Please design the ring that shields an aluminium plasma-etch chamber from its plasma. We need 200 a year, one per chamber.

Heights are from the chamber's ledge, diameters on the common axis:
- Ledge: in a 379 mm recess, around a 369 mm bore that runs downwards; 1 mm chamfer between ledge and bore. It carries the ring.
- Lid: underside at +9.5 mm, with a 361 mm recess, chamfered 1 mm at the mouth, ceiling at +22.5 mm. Centred, the ring enters this recess without touching.
- Cover the bore wall to at least −95 mm; end above −120 mm.
- Keep a 300 mm diameter free inside.

A centred ring may leave at most 0.8 mm a side along the bore. It runs at 20 to 200 °C, the chamber at 20 to 60 °C. It takes about 340 W as heat, in vacuum, with fluorine and chlorine plasmas and a 13.56 MHz field that it must not load. It bears only its own weight, 6.5 kg at most, and is acid-cleaned repeatedly.

A narrow gap that must survive 180 K of heating calls for low growth, and the RF field rules out metal. Alumina of 99.5% meets both: a 368 mm skirt grows 0.48 mm, so the cold gap of 0.5 mm a side never closes.

The ring hangs by a flange of 378 mm, 9 mm thick, free to slide as it heats. Above it, a 360 mm spigot rises 13 mm into the lid and stops 0.5 mm short of the ceiling. Its 6 mm wall sets a straight 348 mm bore, with no shoulder to gather deposits. The skirt is then 10 mm thick and reaches down 108 mm. Mass is 5.6 kg.

The blank is pressed isostatically on a mandrel, turned green, fired and diamond-ground. Because the material chips, the rim is rounded 4 mm into the bore, both flange roots have 1 mm radii, and the other edges are chamfered 0.5 mm, or 1 mm where the foot enters the bore. The seat keeps a flat 3.5 mm wide.

CAD program (OpenSCAD, mm):

```openscad
// Liner. Heights here start at the foot; the chamber's ledge, the brief's zero, is at SEAT_Z.

$fn = 360;

SPIGOT_D = 360;
SPIGOT_H = 13;  // the wall above the flange
SPIGOT_WALL = 6;
SKIRT_D = 368;  // the wall below the flange, straight down to the foot
HEIGHT = 130;
FLANGE_D = 378;
FLANGE_T = 9;
RIM_RADIUS = 4;  // from the rim into the bore
ROOT_RADIUS = 1;  // blends the flange into the spigot, and into the skirt
EDGE_CHAMFER = 0.5;  // edges of rim, flange and bore
FOOT_CHAMFER = 1;  // the edge that enters the chamber first
BORE_D = SPIGOT_D - 2 * SPIGOT_WALL;
FLANGE_TOP = HEIGHT - SPIGOT_H;
SEAT_Z = FLANGE_TOP - FLANGE_T;  // flat underside that rests on the chamber's ledge

// Points of an arc about c, from angle a to angle b
function arc(c, r, a, b, steps = 24) =
    [for (i = [0:steps]) let (t = a + (b - a) * i / steps) c + r * [cos(t), sin(t)]];

// Half section of the wall: x is the radius, y the height.
// No sharp corner is left to chip or to start a crack
module wall_profile() {
    polygon([
        // Skirt
        [BORE_D / 2 + EDGE_CHAMFER, 0],
        [SKIRT_D / 2 - FOOT_CHAMFER, 0],
        [SKIRT_D / 2, FOOT_CHAMFER],
        each arc([SKIRT_D / 2 + ROOT_RADIUS, SEAT_Z - ROOT_RADIUS], ROOT_RADIUS, 180, 90),
        // Flange
        [FLANGE_D / 2 - EDGE_CHAMFER, SEAT_Z],
        [FLANGE_D / 2, SEAT_Z + EDGE_CHAMFER],
        [FLANGE_D / 2, FLANGE_TOP - EDGE_CHAMFER],
        [FLANGE_D / 2 - EDGE_CHAMFER, FLANGE_TOP],
        // Spigot
        each arc([SPIGOT_D / 2 + ROOT_RADIUS, FLANGE_TOP + ROOT_RADIUS], ROOT_RADIUS, 270, 180),
        [SPIGOT_D / 2, HEIGHT - EDGE_CHAMFER],
        [SPIGOT_D / 2 - EDGE_CHAMFER, HEIGHT],
        // Bore, which faces the plasma
        each arc([BORE_D / 2 + RIM_RADIUS, HEIGHT - RIM_RADIUS], RIM_RADIUS, 90, 180),
        [BORE_D / 2, EDGE_CHAMFER]
    ]);
}

rotate_extrude()
    wall_profile();
```
